- Twelve M10 screws of class 12.9 clamp an aluminium robot arm to its shoulder reducer. This part goes between their heads and the arm.
- The screws stand on a 115 mm circle, the first at 15°, 30° apart. Heads are Ø16, clearance holes Ø11.
- The arm offers a flat milled pad of Ø143.6, concentric with the circle. The cast aluminium yields at around 180 MPa.
- Each screw is tightened to about 44 kN. The joint passes up to 2,200 N·m, reversing, so the preload must last.
- Dry, clean air; no movement.
- 400 a year.

A bare head bears on π/4 × (16² − 11²) = 106 mm². At 44 kN that is about 415 MPa, more than twice what the cast aluminium stands. The seat would sink and the preload would go.

A hard ring 5 mm thick spreads the load. At 45° the footprint grows to about Ø26, which brings the pressure near 105 MPa.

One ring replaces twelve washers and can't be left out at a single screw. It measures 140 mm outside and 90 mm inside, so the 25 mm band is centred on the bolts and stays on the Ø143.6 pad.

Wear steel of 450 HB comes hard from the mill, so the heads don't dent it and no heat treatment follows. The laser cuts outline and Ø11 holes in one go, and a carbide tool countersinks the holes. Blackening is enough in dry air.

The fillet under an M10 head reaches up to Ø11.2, and the ring is harder than the screw, so a sharp Ø11 edge would cut into the fillet, where reversing loads start cracks. Each hole therefore has a countersink of 0.5 mm × 45°, to Ø12, on both faces, so that either may lie under the heads. The heads then press on the ring with about 500 MPa, which it stands easily.

CAD program (build123d, mm):

```python
"""Shoulder bolt ring."""

import math
from typing import NamedTuple
from build123d import *

STOCK = 3  # cast on to each machined face
LEAD_IN = 0.5
PITCH = {3: 0.5, 4: 0.7, 5: 0.8, 6: 1, 8: 1.25, 10: 1.5, 12: 1.75, 16: 2, 20: 1.5}
CLEAR = {3: 3.4, 4: 4.5, 5: 5.5, 6: 6.6, 8: 9, 10: 11, 12: 13.5, 16: 17.5}
CUT = Mode.SUBTRACT


def polar(r, angle):
    return r * math.cos(math.radians(angle)), r * math.sin(math.radians(angle))


def bolt_circle(d, count, start=0):
    return [polar(d / 2, start + 360 * k / count) for k in range(count)]


def side(x, way=1, y=0, z=0, turn=0):
    """A plane across X; its own x is turned from the piece's y toward z."""
    return Plane((x, y, z), (0, *polar(1, turn)), (way, 0, 0))


def outline(circles, plane=Plane.XY, inset=0):
    """The face inside a belt of tangents and arcs laid round the circles."""
    circles = [(x, y, r - inset) for x, y, r in circles]
    if len(circles) == 1:
        x, y, r = circles[0]
        return plane * Face(Wire.make_circle(r, Plane((x, y, 0))))
    pairs = list(zip(circles, circles[1:] + circles[:1]))
    ways = [math.degrees(math.atan2(b[1] - a[1], b[0] - a[0]) - math.acos((a[2] - b[2]) / math.dist(a[:2], b[:2]))) for a, b in pairs]
    rim = lambda c, angle: Vector(*c[:2]) + Vector(*polar(c[2], angle))
    edges = []
    for k, (a, b) in enumerate(pairs):
        if a[2]:
            wrap = (ways[k] - ways[k - 1]) % math.copysign(360, a[2])
            edges.append(Edge.make_three_point_arc(*(rim(a, ways[k - 1] + wrap * t) for t in (0, 0.5, 1))))
        edges.append(Edge.make_line(rim(a, ways[k]), rim(b, ways[k])))
    return plane * Face(Wire(edges))


def pad(circles, plane, height, inset=0, mode=Mode.ADD):
    extrude(outline(circles, plane, inset), height, dir=plane.z_dir, mode=mode)


def turned(profile, plane=Plane.XY, mode=Mode.ADD):
    """A revolve of (diameter, z) points about the plane's normal."""
    section = Face(Wire.make_polygon([(d / 2, 0, z) for d, z in profile]))
    revolve(plane * section, Axis(plane.origin, plane.z_dir), mode=mode)


class Land(NamedTuple):
    """A milled face inside an outline, as a band of this width."""
    face: Plane
    circles: list
    width: float = 30
    height: float = STOCK + 2


class Seat(NamedTuple):
    """A bored recess, with a lead-in if it is a fit."""
    face: Plane
    d: float
    depth: float
    fit: bool = False


class Countersink(NamedTuple):
    """A lead-in of 30 degrees at the mouth of a bore that an O-ring enters."""
    face: Plane
    d: float
    depth: float

    @property
    def mouth(self):
        return self.d + 2 * self.depth * math.tan(math.radians(30))


class Undercut(NamedTuple):
    """A ring milled round a neck, or in the wall of a bore, below the face."""
    face: Plane
    d: float
    outside: float
    width: float
    in_bore: bool = False


class Groove(NamedTuple):
    """The track of an end mill along a closed path."""
    face: Plane
    path: Wire
    width: float
    depth: float


def band(path, width):
    return Face(path.offset_2d(width / 2), [path.offset_2d(-width / 2)])


class Slot(NamedTuple):
    """The track of an end mill between two spots."""
    face: Plane
    spots: list
    d: float
    depth: float


class Holes(NamedTuple):
    """Holes of one kind: "drill", "flat" (spot face, counterbore), "ream", "tap" (blind) or "nut" (tapped through)."""
    face: Plane
    spots: list
    d: float
    depth: float
    kind: str = "drill"

    def places(self, rise=0):
        return [self.face.location * Pos(x, y, rise) for x, y in self.spots]


def pilot(holes):
    """Diameter and depth of the drill under a thread."""
    return round(holes.d - PITCH[holes.d] + 0.01, 1), holes.depth + 3 * PITCH[holes.d]


def machine(cuts):
    """Takes lands, seats, grooves, slots and holes out of the piece being built."""
    for cut in cuts:
        if isinstance(cut, Land):
            pad(cut.circles, cut.face, cut.height, -3, CUT)
        elif isinstance(cut, Seat):
            mouth = [(cut.d, -LEAD_IN), (cut.d + 2 * LEAD_IN, 0), (0, 0)] if cut.fit else [(cut.d, 0), (0, 0)]
            turned([(0, -cut.depth), (cut.d, -cut.depth), *mouth], cut.face, CUT)
        elif isinstance(cut, Countersink):
            turned([(0, -cut.depth), (cut.d, -cut.depth), (cut.mouth, 0), (0, 0)], cut.face, CUT)
        elif isinstance(cut, Undercut):
            turned([(cut.d, 0), (cut.outside, 0), (cut.outside, -cut.width), (cut.d, -cut.width)], cut.face, CUT)
        elif isinstance(cut, Groove):
            extrude(cut.face * band(cut.path, cut.width), cut.depth, dir=-cut.face.z_dir, mode=CUT)
        elif isinstance(cut, Slot):
            pad([(x, y, cut.d / 2) for x, y in cut.spots], cut.face, -cut.depth, mode=CUT)
        else:
            floor = [(0, -cut.depth)]
            if cut.kind == "tap":
                d, depth = pilot(cut)
                floor = [(0, -depth - 0.18 * d), (d, -depth), (d, -cut.depth)]
            with BuildPart(mode=Mode.PRIVATE) as tool:
                turned([*floor, (cut.d, -cut.depth), (cut.d, 0), (0, 0)])
            add([place * tool.part for place in cut.places()], mode=CUT)


STUD_NECK, STUD_HEAD, STUD_SLIDE = 5.5, 8.5, 8  # DIN 923 M4, and its way along the keyhole
SHOULDER_CARRIER_HOLES = Holes(side(0), bolt_circle(115, 12, 15), CLEAR[10], 18)


class Plate(NamedTuple):
    """A cut plate: its outline, cut windows, cut holes (diameter, spots), what is machined afterwards, and slotted ears for a cover's studs."""
    circles: list
    thick: float
    windows: list = []
    holes: list = []
    cuts: list = []
    ears: list = []


def plate_blank(plate):
    with BuildSketch() as blank:
        add(outline(plate.circles))
        for window in plate.windows:
            add(outline(window), mode=CUT)
        for x, y in plate.ears:
            add(outline([(x + slid, y, 8.5) for slid in (0, STUD_SLIDE)]))
            add(outline([(x + slid, y, STUD_NECK / 2 + 0.25) for slid in (0, STUD_SLIDE)]), mode=CUT)
            add(outline([(x + STUD_SLIDE, y, STUD_HEAD / 2 + 0.5)]), mode=CUT)
        for d, spots in plate.holes:
            with Locations(*spots):
                Circle(d / 2, mode=CUT)
    return blank.sketch


SHOULDER_BOLT_RING = Plate([(0, 0, 70)], 5, [[(0, 0, 45)]], [(CLEAR[10], SHOULDER_CARRIER_HOLES.spots)])
HEAD_RELIEF = 0.5  # at 45 degrees, on both faces: clears the fillet under an M10 head, which reaches up to 11.2
plate = SHOULDER_BOLT_RING

with BuildPart() as part:
    extrude(plate_blank(plate), plate.thick, dir=(0, 0, 1))
    machine(plate.cuts)
    chamfer(part.edges().filter_by(GeomType.CIRCLE).group_by(SortBy.RADIUS)[0], HEAD_RELIEF)  # the smallest circles are the screw holes

result = part.part
```
